- Purpose: a beaded border round cone-headed studs on the brass mounts of a box.
- Nine per box, so 1,800 a year.
- Measured from the stud's axis: shank 2.5 mm, cone head 7.2 mm across its base.
- Tightest seat: a brass strap with piercings 6.2 mm to either side of the axis and a bend that starts 4 mm above it.
- Most of the studs are nails 10 mm long. They also pass a 0.91 mm plate and should keep at least 8 mm in the wood.
- The stud presses the ring flat; there is no other load.
- Indoor air, with occasional metal polish.

The nail leaves 10 − 0.91 − 8 = 1.09 mm for the ring. Brass sheet of 0.61 mm keeps 8.5 mm of the nail in the wood.

The edge has 16 shallow round lobes. It measures 9.6 mm across the valleys and 10.4 mm across the crests, so 1.2 to 1.6 mm shows all round the 7.2 mm head. On the strap, about 1 mm of brass remains beside each piercing; above, the ring overhangs the bend by about 1 mm.

The beads are only an outline. Raised beads would need a press tool, while a laser cuts this edge from flat C260 sheet with no tool at all. The 2.7 mm hole slips over the shank. Tumbling rounds the cut edge before polishing.

The model, in FreeCAD:

```python
"""Bead ring."""

import math

import FreeCAD as App
import Part
from FreeCAD import Vector

EDGING_T = 0.61
BEAD_RING, BEADS = 9.6, 16
STUD_HOLE = 2.7


def flat_bead_ring():
    angles = [math.radians(-360 / BEADS * k) for k in range(BEADS)]
    rim = [Vector(BEAD_RING / 2 * math.cos(a), BEAD_RING / 2 * math.sin(a), 0) for a in angles]
    arcs = []
    for p, q in zip(rim, rim[1:] + rim[:1]):
        middle = (p + q) * 0.5
        crest = middle * (1 + 0.5 / middle.Length)
        arcs.append(Part.Arc(p, crest, q).toShape())
    return Part.Face(Part.Wire(arcs))


t = EDGING_T

ring = flat_bead_ring().extrude(Vector(0, 0, t))
result = ring.cut(Part.makeCylinder(STUD_HOLE / 2, t + 2, Vector(0, 0, -1)))
Part.show(result)
```
